Design the fixed lid over a sweeper's removable litter bin. Positions are from the rear axle (x, rearward), the centre line (y) and the ground (z).

- It fixes to the undersides, at z 380, of two cross members 40 mm wide, centred on x -215 and 242.
- Side plates bound it at y ±306. Another cover reaches back to x -220.
- A filter box stands on it: 250 mm (x) by 470 mm (y) inside, centred on x -15. Air must pass up into the box. Box and fan weigh about 15 kg.
- A foam strip 12 mm wide and 12 mm thick is glued underneath, its outer edges at y ±293 and x 254.
- The bin's rim stops at z 369 and should squeeze the foam by 3 to 4 mm.
- Dusty, damp air; 300 a year.

The lid must be flat for the foam and must carry the filter box. One laser-cut plate of S235 does both, and it welds to the cross members and side plates.

The seal sets the thickness. There are 11 mm between the members' undersides and the bin's rim. Foam squeezed from 12 to 8.5 mm leaves 2.5 mm for the plate.

The air opening is 230 × 450 mm. That is 10 mm smaller than the box on every side, which leaves a ledge for its walls to stand on. Its corners have a 15 mm radius.

The plate is 612 mm wide and fills the space between the side plates. It runs from x -215, 5 mm behind the other cover, to x 254, the outer edge of the foam.

CAD program (CadQuery, mm):

```python
"""Bin lid. x and y are the brief's; z = 0 is the plate's underside, 377.5 mm above the ground."""

import cadquery as cq

TUBE = 40
INNER_Y = 306
CROSS_X = (-1010, -790, -215, 242)
FRAME_REAR = CROSS_X[-1] + TUBE / 2
LID_T = 2.5
FILTER_X = -15
FILTER_SIZE = (250, 470)


def block(x0, x1, y0, y1, z0, z1, r):
    return (
        cq.Workplane("XY", origin=((x0 + x1) / 2, (y0 + y1) / 2, z0))
        .rect(x1 - x0, y1 - y0)
        .extrude(z1 - z0)
        .edges("|Z")
        .fillet(r)
    )


def make_bin_lid():
    lid = block(CROSS_X[2], FRAME_REAR - 8, -INNER_Y, INNER_Y, 0, LID_T, 3)
    opening = block(
        FILTER_X - FILTER_SIZE[0] / 2 + 10,
        FILTER_X + FILTER_SIZE[0] / 2 - 10,
        10 - FILTER_SIZE[1] / 2,
        FILTER_SIZE[1] / 2 - 10,
        -1,
        4,
        15,
    )
    return lid.cut(opening)


result = make_bin_lid()
```
